This piece carries a servo motor on its machine and holds the front shaft bearing. All depths are behind the mounting face.

- Machine: IEC FF115, four 10 mm holes on a 115 mm circle at 45°, 95 j6 pilot.
- Motor housing: end face at 10.16 mm, 90 mm bore 7 mm deep, M4 threads at (±26.8, ±45.2) and (±45.2, ±26.8). The joint needs a 1.5 mm cord O-ring.
- Bearing: 52 mm outside, 15 mm wide, from 11 to 26 mm. A plate behind it, with four M4 threads on a 67 mm circle, every 90° from 0°, clamps its outer ring and must be tightened from the front. The screw holes open into the motor, so each head has a bonded seal washer under it, 7 mm across and 1 mm thick.
- A 20 × 52 × 7 shaft seal may be added from the front. A circlip up to 33 mm across turns between seal and bearing.

Loads: 1,000 N radial at the bearing, 275 N axial either way, 42 N m bending and 19.8 N m peak torque from the housing. Keep the flange within 110 mm square. We build 4,000 a year.

Pockets, ribs and a hub in one piece at 4,000 a year suit die-casting in A380. The fits are turned from 0.5 mm of stock.

The flange is 98.4 mm square. Eight notches, 6 mm deep, sink the M4 heads below the mounting face and leave 4.16 mm under them. A 7 mm deep recess round the hub keeps the walls near 3 mm, and four 3 mm ribs tie hub to rim.

The hub has 3.5 mm of wall round the 52 mm seat and ends at 25.8 mm. The bearing therefore stands 0.2 mm proud and the plate always clamps it. Four bosses carry the plate's screws through from the front.

The 89.98 mm spigot centres the housing. Its groove floor is 87.7 mm, so the cord is squeezed from 1.5 to 1.15 mm. A separate 52 mm bore takes the seal.

The model, in build123d:

```python
"""Front shield."""

import functools
import math
from build123d import *

SQUARE = 98.4
HALF = SQUARE / 2
FLANGE_T = 10.16
FLANGE_CORNER = 5
BOLT_CIRCLE, BOLT_HOLE = 115, 10  # IEC 60072 flange FF115
PILOT_D, PILOT_H = 95, 2.8  # IEC 60072 pilot, j6
STOCK = 0.5  # on the machined faces of the die castings
LEAD_IN = 0.5
CLEAR_M4 = 4.5
BORE_D = 90  # the housing's bore, which takes the spigot
TIE_NEAR, TIE_FAR = 26.8, 45.2  # case screws, into the housing; their heads stand clear of the cast walls of the notches
FRONT_TIES = [(sx * a, sy * b) for a, b in ((TIE_NEAR, TIE_FAR), (TIE_FAR, TIE_NEAR)) for sx in (1, -1) for sy in (1, -1)]
SPIGOT_D, SPIGOT_IN, SPIGOT_L = BORE_D - 0.02, 83, 6  # a transition fit, drawn in by the case screws: it centres the rotor in the stator
SEAL_GROOVE_D, SEAL_GROOVE_W, SEAL_LAND = 87.7, 2, 2
NOTCH_IN, NOTCH_OUT, NOTCH_DEEP = 16.2, 32.3, 6
NOTCH_FLOOR, NOTCH_KNEE = 46.2, (27, 40.6)
RECESS_D, RECESS_FLOOR = 89, 7
OIL_SEAL_D, OIL_SEAL_W = 52, 7  # seat of the optional 20 x 52 x 7 shaft seal
FRONT_HUB_D, FRONT_SHOULDER_D = 59, 45
FRONT_BEARING = (25, 52, 15, 33.6)  # 6205: bore, outside, width, inner ring
FRONT_BEARING_AT = 11
KEEPER_AT = FRONT_BEARING_AT + FRONT_BEARING[2]
KEEPER_NIP = 0.2  # the outer ring stands proud of the hub, so that the keeper clamps even the narrowest bearing
KEEPER_CIRCLE = 67
KEEPER_SCREWS = 4
KEEPER_SEAT = 6
BOSS_D, RIB_T, ROOT_R = 8.5, 3, 0.8
RIB_PAD_D, RIB_PAD_CIRCLE, RIB_PAD_AT = 7, 62, -1.5  # round pads where the ribs of the recess meet the hub


def half_section(*points):
    """A profile of (diameter, z) points, to revolve about z."""
    with BuildSketch(Plane.XZ) as profile:
        Polygon(*[(d / 2, z) for d, z in points], align=None)
    return profile.sketch.faces()[0]


def outline(corners, z=0, mirrored=True):
    """A face through (x, y, radius) corners, which are its right half if mirrored."""
    if mirrored:
        corners = [*corners, *[(-x, y, r) for x, y, r in reversed(corners)]]
    with BuildSketch() as flat:
        Polygon(*[(x, y) for x, y, _ in reversed(corners)], align=None)
        for x, y, r in corners:
            if r:
                fillet(flat.vertices().sort_by_distance((x, y, 0))[0], r)
    face = flat.sketch.faces()[0]
    return (face if face.normal_at().Z > 0 else -face).moved(Location((0, 0, z)))


def floor_edges(builder, z, outside, inside=0):
    """The edges at height z between two diameters, where walls, ribs and bosses stand on a floor."""
    return [e for e in builder.edges() if all(abs(p.Z - z) < 0.01 and inside - 2 < 2 * math.hypot(p.X, p.Y) < outside + 2 for p in (e @ 0, e @ 0.5, e @ 1))]


def spigot(way, z):
    """The turned outside of a spigot that starts at z and points along way, as (diameter, z) from its root to its tip."""
    steps = [(SPIGOT_D, 0), (SPIGOT_D, SEAL_LAND), (SEAL_GROOVE_D, SEAL_LAND), (SEAL_GROOVE_D, SEAL_LAND + SEAL_GROOVE_W), (SPIGOT_D, SEAL_LAND + SEAL_GROOVE_W),
             (SPIGOT_D, SPIGOT_L - LEAD_IN), (SPIGOT_D - 2 * LEAD_IN, SPIGOT_L)]
    return [(d, z + way * s) for d, s in steps]


@functools.cache
def front_shield_casting():
    """As it leaves the die, which parts at the back of the flange."""
    parting, nose, hub_end, spigot_end = FLANGE_T + STOCK, -PILOT_H - STOCK, KEEPER_AT + STOCK, FLANGE_T + SPIGOT_L + STOCK
    pilot, seat, wall = PILOT_D + 2 * STOCK, OIL_SEAL_D - 2 * STOCK, FRONT_SHOULDER_D - 2 * STOCK
    notch = [(NOTCH_IN, HALF + 4, 0), (NOTCH_OUT, HALF + 4, 0), (NOTCH_OUT, NOTCH_KNEE[1], 3), (*NOTCH_KNEE, 4), (NOTCH_IN, NOTCH_FLOOR, 1.5)]
    with BuildPart() as pocket:
        extrude(outline(notch, NOTCH_DEEP, mirrored=False), NOTCH_DEEP + 2 * STOCK, dir=(0, 0, -1), taper=-2)
        fillet(pocket.faces().sort_by(Axis.Z)[-1].edges(), STOCK)
        mirror(about=Plane.YZ)
    with BuildPart() as casting:
        with BuildSketch(Plane.XY.offset(parting)):
            RectangleRounded(SQUARE, SQUARE, FLANGE_CORNER)
        extrude(amount=-parting - STOCK, taper=1.5)
        with PolarLocations(0, 4):
            add(pocket.part, mode=Mode.SUBTRACT)
        revolve(half_section((0, nose), (pilot - 0.3, nose), (pilot, -STOCK), (0, -STOCK)), Axis.Z)  # pilot
        revolve(half_section((SPIGOT_IN - 0.8, parting), (SPIGOT_D + 1.4, parting), (SPIGOT_D + 0.8, spigot_end), (SPIGOT_IN, spigot_end)), Axis.Z)
        revolve(half_section((0, parting), (FRONT_HUB_D + 1, parting), (FRONT_HUB_D, hub_end), (0, hub_end)), Axis.Z)  # bearing hub
        revolve(half_section((FRONT_HUB_D - 1, nose), (RECESS_D + 1, nose), (RECESS_D, RECESS_FLOOR), (FRONT_HUB_D, RECESS_FLOOR)), Axis.Z, mode=Mode.SUBTRACT)  # recess
        with BuildSketch(Plane.XY.offset(RECESS_FLOOR)):  # ribs in the recess
            with PolarLocations((FRONT_HUB_D + RECESS_D) / 4, KEEPER_SCREWS, 45):
                Rectangle((RECESS_D - FRONT_HUB_D) / 2 + 3, RIB_T)
        extrude(amount=-RECESS_FLOOR, taper=3)
        with BuildSketch(Plane.XY.offset(RECESS_FLOOR)):
            with PolarLocations(RIB_PAD_CIRCLE / 2, KEEPER_SCREWS, 45):
                Circle(RIB_PAD_D / 2)
        extrude(amount=RIB_PAD_AT - RECESS_FLOOR, taper=3)
        with BuildSketch(Plane.XY.offset(RECESS_FLOOR)):  # seats of the keeper's screws
            with PolarLocations(KEEPER_CIRCLE / 2, KEEPER_SCREWS):
                Circle(BOSS_D / 2)
        extrude(amount=KEEPER_SEAT - RECESS_FLOOR, taper=5)
        with BuildSketch(Plane.XY.offset(parting)):  # and their bosses on the hub
            with PolarLocations(KEEPER_CIRCLE / 2 - 2, KEEPER_SCREWS):
                SlotCenterToCenter(4, BOSS_D)
        extrude(amount=hub_end - parting, taper=1.5)
        fillet(floor_edges(casting, RECESS_FLOOR, RECESS_D) + floor_edges(casting, parting, SPIGOT_D), ROOT_R)
        revolve(half_section((0, nose), (seat + 0.4, nose), (seat - 0.6, OIL_SEAL_W - STOCK), (wall + 0.2, OIL_SEAL_W - STOCK), (wall - 0.2, parting),
                             (wall, FRONT_BEARING_AT + STOCK), (seat - 0.8, FRONT_BEARING_AT + STOCK), (seat + 0.4, hub_end), (0, hub_end)), Axis.Z, mode=Mode.SUBTRACT)  # cored bores
        fillet(floor_edges(casting, OIL_SEAL_W - STOCK, seat, seat) + floor_edges(casting, FRONT_BEARING_AT + STOCK, seat, seat), STOCK)
        with BuildPart(mode=Mode.PRIVATE) as pin:  # cores a hole for a keeper screw, from both halves
            revolve(half_section((0, KEEPER_SEAT), (CLEAR_M4 - 1.1, KEEPER_SEAT), (CLEAR_M4 - 1.7, parting), (CLEAR_M4 - STOCK, hub_end), (0, hub_end)), Axis.Z)
        with PolarLocations(KEEPER_CIRCLE / 2, KEEPER_SCREWS):
            add(pin.part, mode=Mode.SUBTRACT)
        with BuildSketch(Plane.XY.offset(parting)):
            with PolarLocations(BOLT_CIRCLE / 2, 4, 45):
                Circle(BOLT_HOLE / 2 - 2 * STOCK)
        extrude(amount=-parting - STOCK, taper=-3, mode=Mode.SUBTRACT)
    return casting.part


far, bearing, hub_end = 2 * SQUARE, FRONT_BEARING[1], KEEPER_AT - KEEPER_NIP
with BuildPart() as shield:
    add(front_shield_casting())
    revolve(half_section((far, 0), (PILOT_D, 0), (PILOT_D, LEAD_IN - PILOT_H), (PILOT_D - 2 * LEAD_IN, -PILOT_H), (OIL_SEAL_D + 2 * LEAD_IN, -PILOT_H),
                         (OIL_SEAL_D, 2 * LEAD_IN - PILOT_H), (OIL_SEAL_D, OIL_SEAL_W), (FRONT_SHOULDER_D, OIL_SEAL_W), (FRONT_SHOULDER_D, FRONT_BEARING_AT),
                         (bearing, FRONT_BEARING_AT), (bearing, hub_end - LEAD_IN), (bearing + 2 * LEAD_IN, hub_end), (SPIGOT_IN - 1, hub_end),
                         (SPIGOT_IN - 1, FLANGE_T + SPIGOT_L), *reversed(spigot(1, FLANGE_T)), (far, FLANGE_T), (far, 2 * KEEPER_AT), (0, 2 * KEEPER_AT),
                         (0, -FLANGE_T), (far, -FLANGE_T)), Axis.Z, mode=Mode.SUBTRACT)  # turned faces
    with PolarLocations(BOLT_CIRCLE / 2, 4, 45):
        Hole(BOLT_HOLE / 2)
    with Locations(*FRONT_TIES):
        Hole(CLEAR_M4 / 2)
    with PolarLocations(KEEPER_CIRCLE / 2, KEEPER_SCREWS):
        Hole(CLEAR_M4 / 2)

result = shield.part
```
